Once a turn, a gripper's spindle must interrupt a fixed optical sensor so that the controller finds its home angle. This part does the interrupting.

Radii are from the spindle's axis, heights from the ledge under the spindle's flat.
- Seat: a flat at radius 11 mm, 6.7 wide and 6.2 high, standing on a ledge 0.5 mm deep, with an M1.6 thread at height 2.3. The screw's head is 3.2 mm across and 1.3 high.
- Sensor: a slot 3 mm high, centred at height 5.25, open toward the axis. Its mouth is at radius 14.3 and its floor at 18.4.
- A gear 26 mm across starts at height 6.6.
- Speed 360 rpm, near greased gears.
- 1,000 a year.

An upright foot and a level vane make a simple angle, so I cut it from 0.5 mm stainless 304 by laser and bend it once. Stainless needs no coating.

The foot stands on the ledge. That stops it turning about its single M1.6 screw and sets the vane's height. The vane lies between heights 5.0 and 5.5, with 1.25 mm free above and below in the slot, 1.1 mm under the gear and 1.1 mm over the screw's head.

It reaches radius 17.5 at the middle of its end and 17.64 at the corners. That puts it 3.2 mm into the slot and leaves 0.76 mm between the corners and the floor as they pass. At 4.5 mm wide it fits on the 6.7 mm flat. The inside bend radius equals the sheet's thickness.

CAD program (CadQuery, mm):

```python
"""Home flag. Origin at the foot of the face that lies on the spindle; the vane points to +x."""

import cadquery as cq

CLEARANCE = {1.6: 1.8, 2: 2.3, 2.5: 2.8, 3: 3.3, 4: 4.3}
FLAG_FLAT = 11
FLAT_Z = 34.4
FLAG_T, FLAG_W, FLAG_R, FLAG_REACH, FLAG_Z, FLAG_SCREW_Z = 0.5, 4.5, 0.5, 17.5, 39.4, 36.7

height, reach = FLAG_Z + FLAG_T - FLAT_Z, FLAG_REACH - FLAG_FLAT
side = [(0, 0), (FLAG_T, 0), (FLAG_T, height - FLAG_T), (reach, height - FLAG_T), (reach, height), (0, height)]

result = (
    cq.Workplane("XZ")
    .polyline(side)
    .close()
    .extrude(FLAG_W / 2, both=True)
    .edges(cq.selectors.NearestToPointSelector((0, 0, height)))
    .fillet(FLAG_R + FLAG_T)
    .edges(cq.selectors.NearestToPointSelector((FLAG_T, 0, height - FLAG_T)))
    .fillet(FLAG_R)
    .faces("<X")
    .workplane(origin=(0, 0, FLAG_SCREW_Z - FLAT_Z))
    .hole(CLEARANCE[1.6], FLAG_T)
)
```
